- Job: lies on the cooling fins of a drone's radio and closes them into ducts, open fore and aft.
- Datum: the tops of four posts on the radio, 10 mm across, at x ±57.75, y ±60.
- Fins: eight, along y, at a pitch of 16.5 mm. Their tops lie 1 mm below the datum and are 192 mm long.
- Above each post stands a rubber damper 16 mm across, with an 8 mm metal sleeve inside. M4 bolts pass through sleeve and cover into the posts, and the radio hangs on them.
- Load: 40 N over the four bolts, besides their clamping.
- Room: cable glands leave x ±75. The floor of the battery box lies 23 mm above the datum, 3.8 mm over the bolts' heads.
- Outdoors, on a warm casting.
- 25 a year.

Light weight matters most, since the cover carries load only at four spots. It is a skin 1.6 mm thick, stiffened below by 2 mm ribs to a height of 6 mm. At 138 x 200 mm it covers all eight fins and reaches 4 mm past their tops at either end.

At each post the ribs give way to a solid boss 19 mm across. It seats the whole 16 mm damper, and has an 8.2 mm hole for an aluminium spacer 6 mm long, 8 mm outside and 4.3 mm inside, bonded in flush with both faces. The spacer takes the clamping between sleeve and post: an M4 bolt's usual 3 kN on its 36 mm² is 84 MPa, which aluminium bears easily. A bare boss with a 4.5 mm hole couldn't: on the 34 mm² under the sleeve it would see 87 MPa, and PA12 yields near 50. Nylon also creeps when warm, so the bolts' tightness would need checking in service, but no key fits between their heads and the box unless the radio is taken down. That is worth four more parts.

The ribbed plate is printed in PA12 and painted. The spacers are bonded in afterwards, so that their ends stay bare, with bolts in the radio's posts to line them up. At 25 a year a mould wouldn't pay.

The model, in CadQuery:

```python
"""Fin cover. Closes the fins into ducts; ribbed below"""

import cadquery as cq

SPACER_HOLE_D = 8.2  # for bonded aluminium spacers, 8 x 4.3 x 6, that take the bolts' clamping
FIN_PITCH = 16.5
RADIO_POSTS = [(x * 3.5 * FIN_PITCH, y) for x in (-1, 1) for y in (-60, 60)]
COVER_W, COVER_L, COVER_H = 138, 200, 6

pockets = (
    cq.Workplane("XY")
    .rarray(33.5, 49, 4, 4)
    .rect(31.5, 47)
    .extrude(COVER_H - 1.6)
)
bosses = cq.Workplane("XY").pushPoints(RADIO_POSTS).circle(19 / 2).extrude(COVER_H)

cover = (
    cq.Workplane("XY")
    .box(COVER_W, COVER_L, COVER_H, centered=(True, True, False))
    .edges("|Z")
    .fillet(3)
    .cut(pockets)
    .union(bosses)
    .faces(">Z")
    .workplane(origin=(0, 0, 0))
    .pushPoints(RADIO_POSTS)
    .hole(SPACER_HOLE_D)
)

result = cover
```
